- Carries a cabinet hinge's arm on the inside of the cabinet's side. The fitter slides the arm on from the front.
- Datum: x back from the cabinet's front edge, y along that edge, z off the side.
- Fixing: holes in the side at x 37, y ±16, for 4 mm countersunk wood screws with 8 mm heads. The plate must shift 2 mm either way in y.
- Arm: a channel 14 mm wide inside, its lower edges at z 4.5. Its tail rests at z 11, x 50.5, is held there by an M4 screw, and rocks 2° either way.
- Adjusting screw on the arm at x 22, sliding 2 mm either way: shoulder at z 8, then a neck 5.3 mm across and 1.35 mm long, then an 8 mm foot 1.4 mm thick. The plate must hold it up and down.
- Loads: 6 N m lifting the rear, 30 N along y, 35 N forward.
- Kitchen steam; 3 million a year.

The plate needs two heights, a guide and a thread, which one pressing can give. I use 1.2 mm DC01, nickel plated; it fits the 1.35 mm neck with 0.15 mm of play.

- A spine 13.8 mm wide guides the arm with 0.1 mm each side. Its front deck is at 8 mm and its rear deck at 11 mm, crowned to a 60 mm radius so that the arm can rock.
- The front slot is 5.5 mm wide and open. Its mouth is flared and coined to a wedge, to lead the neck and foot in.
- A collar flanged 1.1 mm below the rear deck makes the M4 hole 2.3 mm deep. The 1.2 mm radius at its mouth takes the first 0.35 mm, so the thread is 1.95 mm long, 1.1 mm of it at full profile.
- Wings reach out to the wood screws. Their slots allow 2 mm either way, and the dimpled seats stand on the wood, so tightening cannot flatten the embossing. Coined lines mark the middle.
- The front edge is at x 15, so the screws share 6000 / 22 = 270 N.

CAD program (CadQuery, mm):

```python
"""Mounting plate."""

import cadquery as cq
import math

BEND_R, TIGHT_R = 0.7, 0.2  # inside radii of the pressings, as formed and as restruck
COLLAR_MOUTH = 1.2  # radius into the tapped collars, whose walls thin as they are flanged
ADJUST = 2  # either way, in depth, height and overlay
SEAT_ANGLE = 54
OVERLAY_X = 22
CLAMP_X, CLAMP_D, CLAMP_PITCH = 50.5, 4, 0.7  # M4
PLATE_T, PLATE_X, PLATE_PITCH = 1.2, 37, 32
BASE_FRONT, BASE_BACK, BASE_W = 15, 56, 20
WING_W, WING_L, WING_R = 19, 50.5, 4
PAD_W, PAD_L, PAD_R, PAD_FLARE, PAD_ANGLE, PAD_H = 17, 49.5, 3.6, 6, 65, 2.8
SLOT_W, SLOT_SEAT_W = 5, 7.7
SLOT_SEAT_DEPTH = PAD_H - PLATE_T  # the seats stand on the cabinet's side
INDEX_L, INDEX_W, INDEX_DEPTH = 12.4, 0.4, 0.15
SPINE_W, FRONT_DECK, REAR_DECK, ROOT_R = 13.8, 8, 11, 0.5
RAMP_X, RAMP_R = (42.5, 45), 2.5
CROWN_R, DECK_COLLAR_D, DECK_COLLAR_H = 60, 5, 1.1  # the arm rocks on the crowned rear deck
FOOT_SLOT_W, LEAD_FLARE, LEAD_L, LEAD_H = 5.5, 1, 4.5, 0.3  # the slot's mouth is flared, and coined to a wedge
CENTRE_X, CENTRE_SEAT, CENTRE_DEPTH, CENTRE_HOLE = 34.5, 6.4, 0.8, 3.6
FOOT_D = 8


def both_sides(half):
    """Corners (x, y, ...) of an outline that is symmetric about y = 0."""
    return [(x, -y, *rest) for x, y, *rest in half] + half[::-1]


PLATE_SCREWS = [(PLATE_X, side * PLATE_PITCH / 2) for side in (1, -1)]


def rounded(wire, corners):
    """The flat wire with a radius at each of the corners (point, radius)."""
    for point, radius in corners:
        corner = min(wire.Vertices(), key=lambda v: (v.Center() - cq.Vector(*point)).Length)
        wire = wire.fillet2D(radius, [corner])
    return wire


def outline(corners):
    wire = cq.Wire.makePolygon([cq.Vector(x, y, 0) for x, y, _ in corners], close=True)
    wire = rounded(wire, [((x, y, 0), radius) for x, y, radius in corners])
    return cq.Workplane("XY").newObject([wire]).toPending()


def drafted(plan, height, angle, o):
    """A boss (height > 0) or a dimple's core, with sloping walls, from its outline at z = 0."""
    way = 1 if height > 0 else -1
    if o:
        plan = plan.offset2D(-way * o * math.tan(math.radians(angle / 2)))
    return plan.extrude(height, combine=False, taper=90 - angle)


def embossed(form, boss, z, height, t, o):
    """The form with a boss (height > 0) or a dimple on its flat at z."""
    radius = BEND_R if height > 0 else TIGHT_R
    boss = boss.translate((0, 0, z - o))
    box = boss.val().BoundingBox()

    def rim(level):
        return cq.selectors.BoxSelector(
            (box.xmin - 0.01, box.ymin - 0.01, level - 0.01),
            (box.xmax + 0.01, box.ymax + 0.01, level + 0.01),
        )

    form = form.union(boss) if height > 0 else form.cut(boss)
    form = form.edges(rim(z - o + max(height, 0))).fillet(radius + t - o)
    if height > 0:
        form = form.edges(rim(z - o)).fillet(radius + o)
    return form


def collared(form, x, core, outside, bottom, o):
    """The form with a hole flanged down to a collar, whose bore is a tap's core."""
    plane = cq.Workplane("XY", origin=(x, 0, bottom))
    form = form.cut(plane.circle((outside if o else core) / 2).extrude(10))
    form = form.edges(cq.selectors.NearestToPointSelector((x, 0, REAR_DECK))).fillet(TIGHT_R if o else COLLAR_MOUTH)
    return form.cut(cq.Workplane("XY", origin=(x, 0, bottom)).circle(core / 2).extrude(-2))


def wing_slots(width):
    return cq.Workplane("XY").pushPoints(PLATE_SCREWS).slot2D(2 * ADJUST + width, width, 90)


def spine_form(o):
    # where the ramp runs into the crown
    crown_z = REAR_DECK - CROWN_R
    run, rise = RAMP_X[1] - RAMP_X[0], REAR_DECK - FRONT_DECK
    dx, dz = RAMP_X[0] - CLAMP_X, FRONT_DECK - crown_z
    a, b, c = run**2 + rise**2, dx * run + dz * rise, dx**2 + dz**2 - CROWN_R**2
    part = (-b + math.sqrt(b**2 - a * c)) / a
    ramp_top = (RAMP_X[0] + part * run, FRONT_DECK + part * rise)

    width = SPINE_W - 2 * o
    side = (
        cq.Workplane("XZ", origin=(0, width / 2, 0))
        .moveTo(0, -3)
        .lineTo(70, -3)
        .lineTo(70, crown_z + math.sqrt(CROWN_R**2 - (70 - CLAMP_X) ** 2))
        .threePointArc((CLAMP_X, REAR_DECK), ramp_top)
        .lineTo(RAMP_X[0], FRONT_DECK)
        .lineTo(0, FRONT_DECK)
        .close()
        .val()
    )
    side = rounded(side, [((RAMP_X[0], 0, FRONT_DECK), BEND_R), ((RAMP_X[1], 0, REAR_DECK), RAMP_R)])
    profile = cq.Workplane("XZ").newObject([side]).toPending()
    if o:
        profile = profile.offset2D(-o)
    spine = profile.extrude(width, combine=False)
    spine = (
        spine.faces("|Y")
        .edges()
        .filter(lambda e: e.Center().z > FRONT_DECK - 2)
        .fillet(BEND_R + PLATE_T - o)
    )
    return spine.intersect(cq.Workplane("XY", origin=(PLATE_X, 0, 0)).box(56, 90, 40))


def plate_form(o):
    half = [(PAD_W / 2 + PAD_FLARE + 4, SPINE_W / 2 - 2, 3), (PAD_W / 2, SPINE_W / 2 - 2, PAD_FLARE), (PAD_W / 2, PAD_L / 2, PAD_R)]
    pad = outline(both_sides([(PLATE_X - x, *rest) for x, *rest in half] + [(PLATE_X + x, *rest) for x, *rest in half[::-1]]))
    pad = drafted(pad, PAD_H - PLATE_T, PAD_ANGLE, o)
    seats = drafted(wing_slots(SLOT_SEAT_W), -SLOT_SEAT_DEPTH, SEAT_ANGLE, o)
    centre_r = CENTRE_SEAT / 2 + o * math.tan(math.radians(45 / 2))
    centre = cq.Workplane(
        obj=cq.Solid.makeCone(centre_r - CENTRE_DEPTH, centre_r, CENTRE_DEPTH, cq.Vector(CENTRE_X, 0, -CENTRE_DEPTH))
    )
    flat = cq.Workplane("XY", origin=(PLATE_X, 0, PLATE_T - 8)).box(56, 90, 8 - o, centered=(True, True, False))
    form = embossed(flat, pad, PLATE_T, PAD_H - PLATE_T, PLATE_T, o)
    form = embossed(form, seats, PAD_H, -SLOT_SEAT_DEPTH, PLATE_T, o)

    # the spine's roots run along its sides, over the flat and the pad
    form = (
        form.union(spine_form(o))
        .edges()
        .filter(
            lambda e: abs(abs(e.Center().y) - (SPINE_W / 2 - o)) < 0.001
            and PLATE_T - o - 0.01 < e.Center().z < PAD_H - o + 0.01
        )
        .fillet(ROOT_R + o)
    )

    # coined wedge
    wedge = (
        cq.Workplane("XZ", origin=(BASE_FRONT, FOOT_D / 2 + 0.5, FRONT_DECK - o))
        .polyline([(LEAD_L, 0), (-0.5, 0), (-0.5, LEAD_H if o else -LEAD_H)])
        .close()
        .extrude(FOOT_D + 1)
    )
    form = form.union(wedge) if o else form.cut(wedge)
    if not o:
        # coined index lines
        for x, y in PLATE_SCREWS:
            form = form.cut(
                cq.Workplane("XY", origin=(x, y, PAD_H))
                .rect(INDEX_L, INDEX_W)
                .workplane(offset=-INDEX_DEPTH)
                .rect(INDEX_L - 2 * INDEX_DEPTH, INDEX_W - 2 * INDEX_DEPTH)
                .loft(ruled=True)
            )
    form = embossed(form, centre, FRONT_DECK, -CENTRE_DEPTH, PLATE_T, o)
    return collared(form, CLAMP_X, CLAMP_D - CLAMP_PITCH, DECK_COLLAR_D, REAR_DECK - PLATE_T - DECK_COLLAR_H, o)


front, back = PLATE_X - WING_W / 2, PLATE_X + WING_W / 2
blank = (
    outline(both_sides([(BASE_FRONT, BASE_W / 2, 0.5), (front, BASE_W / 2, WING_R), (front, WING_L / 2, WING_R),
                        (back, WING_L / 2, WING_R), (back, BASE_W / 2, WING_R), (BASE_BACK, BASE_W / 2, 0.5)]))
    .extrude(40)
    .cut(wing_slots(SLOT_W).extrude(40))
)
foot_slot = (
    cq.Workplane("XY")
    .moveTo(BASE_FRONT, 0)
    .slot2D(2 * (OVERLAY_X + ADJUST - BASE_FRONT) + FOOT_SLOT_W, FOOT_SLOT_W)
    .extrude(40)
)
lead = (
    cq.Workplane("XY")
    .polyline(both_sides([(BASE_FRONT, FOOT_SLOT_W / 2 + LEAD_FLARE), (BASE_FRONT + LEAD_FLARE, FOOT_SLOT_W / 2)]))
    .close()
    .extrude(40)
)
blank = blank.cut(foot_slot).cut(lead)
for x, d in ((CENTRE_X, CENTRE_HOLE), (CLAMP_X, CLAMP_D)):
    blank = blank.cut(cq.Workplane("XY").moveTo(x, 0).circle(d / 2).extrude(40))

result = plate_form(0).cut(plate_form(PLATE_T)).intersect(blank.translate((0, 0, -20)))
```
